We need the body of a conveyor's end roller, 200 a year, carrying a 900 mm belt that wraps half of it at 3 m/s, pulls with 1,500 N spread over its width, may wander 5 mm and must centre itself. Measured from each end face, an aluminium hub sits flush and reaches 25 mm in with a rim of 72.08 mm (-0.005/+0.025), which must hold by its fit alone, then 15 mm further with a 40 mm boss; the bearings are centred 23 mm outside the end faces. The roller runs between two fixed faces 917 mm apart with at least 2 mm free at each, may be 79 to 80.5 mm across at its largest, and sits on a load cell, so it must be light and well balanced.

The belt needs 910 mm and the room allows 913, so the tube is 912 mm long. Aluminium 6061-T6 keeps it light and expands with the hubs, which keeps their fit.

To centre the belt, the outside falls from 80.4 mm over the middle third to 79.2 at the ends, a crown of 0.6 mm on the radius. With a 68 mm bore the tube bows 5WL³/384EI = 0.25 mm under the belt, less than half the crown; a 72 mm bore throughout would give 0.34.

It is turned from straightened stock and bored right through, because an uneven wall is unbalance. Each end is counterbored to 72 H7, 25 mm deep, which gives 0.045 to 0.105 mm of interference and a shoulder 2 mm high to stop the hub. A 0.5 mm chamfer starts the hub, and 3.6 mm of wall remains round it. The crown is cut last, with the hubs in, so that it runs true to their axis.

CAD program (OpenSCAD, mm):

```openscad
// Tube, its axis along z and its middle on z = 0, so the end faces are at z = +-face / 2.

$fn = 96;

edge = 0.5;  // chamfer on edges that a hand meets
face = 912;
tube_d = 80.4;
tube_bore = 68;
crown = 0.6;  // on the radius, with a straight middle third
crown_flat = face / 3;
hub_d = 72;
hub_rim = 25;
tube_end_r = tube_d / 2 - crown;

tube_outside = [
    [tube_d / 2, crown_flat / 2],
    [tube_end_r, face / 2 - edge],
    [tube_end_r - edge, face / 2]
];
tube_seat = [
    [hub_d / 2 + edge, face / 2],
    [hub_d / 2, face / 2 - edge],
    [hub_d / 2, face / 2 - hub_rim],
    [tube_bore / 2, face / 2 - hub_rim]
];

half = concat(tube_outside, tube_seat);

module tube() {
    rotate_extrude()
        polygon(concat(half, [for (i = [len(half) - 1 : -1 : 0]) [half[i][0], -half[i][1]]]));
}

tube();
```
